The lift cylinder of a pallet truck stands on the deck between two lugs, 50 of which are made a year. Its foot eye is 30 mm wide and 50 mm across, and turns a degree or two on a 25 mm pin whose axis lies 45 mm above the deck. Above the eye the barrel widens to 60 mm, and its flat end starts 29 mm over the pin's axis. Toward the forks the deck ends 31 mm past that axis; the other way it runs on, but from 60 mm past the axis the steering's drive plate lies on it. With the relief valve open the cylinder presses down with 23.3 kN, shared by both lugs.

Each lug takes half the thrust, 11.7 kN, straight down into the deck. On a 25 mm pin in 12 mm plate that is 39 MPa of bearing pressure, which is easy for S355. A flat laser-cut plate is enough.

The barrel limits the head: a radius of 27 mm round the pin leaves 2 mm under the barrel's end and 14.5 mm of steel round the finished hole. The foot is lopsided. Toward the forks it stops at 28 mm, 3 mm short of the deck's edge, so that there is a ledge to weld on. The other way it runs out to 55 mm, which gives back the weld length. The drive plate begins 5 mm farther on, so the weld round that end may have a leg of 4 mm at most. The two lugs stand 31 mm apart for the 30 mm eye. Welding would throw the two holes out of line, so they are reamed together afterwards. Cut at their finished 25 mm, they would leave the reamer nothing to cut. So the laser cuts them at 24 mm, which leaves 0.5 mm a side, and they are bored and reamed to 25 mm once the lugs are welded on.

The model, in OpenSCAD:

```openscad
// Ram lug, drawn lying flat in the truck's coordinates: x runs toward the fork tips from the fork heel, y is the height above the floor, and the pin's axis is at (-305, 365).

$fn = 96;

BIG_PIN_D = 25;
LASER_HOLE = BIG_PIN_D - 1;  // both lugs are bored and reamed together to BIG_PIN_D once they are welded on
LUG_T = 12;
RAM_X = -305;
RAM_FOOT = 365;
DECK_Z = 305;
DECK_T = 15;
DECK_TOP = DECK_Z + DECK_T;

module plate() {
    linear_extrude(LUG_T)
        difference() {
            hull() {
                translate([RAM_X, RAM_FOOT]) circle(r = 27);
                polygon([[RAM_X, RAM_FOOT], [RAM_X - 55, DECK_TOP], [RAM_X + 28, DECK_TOP]]);
            }
            translate([RAM_X, RAM_FOOT]) circle(d = LASER_HOLE);
        }
}

plate();
```
